Our drone's spray boom folds at three knuckles a side. You have the tube between two neighbouring knuckles; there are two such places on each boom, and one part should serve both. That makes 800 a year.

The knuckles' pivots are 292 mm apart. Each has a socket of 18.1 mm bore whose floor is 15 mm from its pivot, and an M3 bolt crosses it 23 mm from the pivot, square to the pivot's axis. The pivots alternate, so where one lies flat the next stands upright. A nozzle holder for 18 mm tube clamps on between them.

At the inner place the boom beyond the inner pivot weighs about 5 N, acting 430 mm out. Multiply by three for hard landings. Liquid fertiliser and pesticide drip on it.

The sockets and the nozzle clamp ask for 18 mm outside, so the wall is what I choose. The landing moment is 3 × 5 N × 0.43 m = 6.5 N m. With a 1 mm wall, and a bolt hole through top and bottom, the section modulus is about 160 mm³, which gives 40 MPa. That is low for 6061-T6, and a thicker wall would only add weight far out on the boom.

The tube fills the space between the socket floors: 292 − 2 × 15 = 262 mm. Each bolt hole is 8 mm from its end and 3.4 mm in diameter, a normal clearance for M3.

The two holes are at 90° to each other, because each bolt is square to its own pivot. Rolled a quarter turn, the same tube fits the next place along the boom. It is sawn from standard tube, drilled and anodised against the chemicals.

The part in build123d (millimetres):

```python
"""Middle boom tube."""

from build123d import *

UP = (0, 0, 1)
LEFT = (0, 1, 0)
CLEAR = {3: 3.4, 4: 4.5, 5: 5.5}  # clearance holes for M3, M4 and M5
TUBE_D = 18
BOOM_WALL = 1
BOOM_ROOT = 12
BOOM_TIP = 1184
ROOT_BOLT_X = 36
KNUCKLE_XS = (320, 612, 904)
CHEEK_FLOOR = 15
CHEEK_BOLT_X = 23


def rod(at, along, d, length, mode=Mode.ADD):
    add(Solid.make_cylinder(d / 2, length, Plane(at, z_dir=along)), mode=mode)


def drill(at, along, d, depth):
    rod(at, along, d, depth, Mode.SUBTRACT)


def tube(d, wall, length, holes=()):
    """Along x from 0; holes: (x, direction, diameter) through both walls."""
    with BuildPart() as piece:
        with BuildSketch(Plane.YZ):
            Circle(d / 2)
            Circle(d / 2 - wall, mode=Mode.SUBTRACT)
        extrude(amount=length)
        for x, along, size in holes:
            drill(Vector(x, 0, 0) - Vector(along) * d, along, size, 2 * d)
    return piece.part


CHEEK_IN = CHEEK_BOLT_X - CHEEK_FLOOR
BOOM_TUBES = {  # length, cross holes
    "inner": (KNUCKLE_XS[0] - CHEEK_FLOOR - BOOM_ROOT, [(ROOT_BOLT_X - BOOM_ROOT, UP, CLEAR[3]), (KNUCKLE_XS[0] - CHEEK_BOLT_X - BOOM_ROOT, UP, CLEAR[3])]),
    "middle": (KNUCKLE_XS[1] - KNUCKLE_XS[0] - 2 * CHEEK_FLOOR, [(CHEEK_IN, UP, CLEAR[3]), (KNUCKLE_XS[1] - KNUCKLE_XS[0] - 2 * CHEEK_FLOOR - CHEEK_IN, LEFT, CLEAR[3])]),
    "outer": (BOOM_TIP - KNUCKLE_XS[2] - CHEEK_FLOOR, [(CHEEK_IN, UP, CLEAR[3])])}

result = tube(TUBE_D, BOOM_WALL, *BOOM_TUBES['middle'])
```
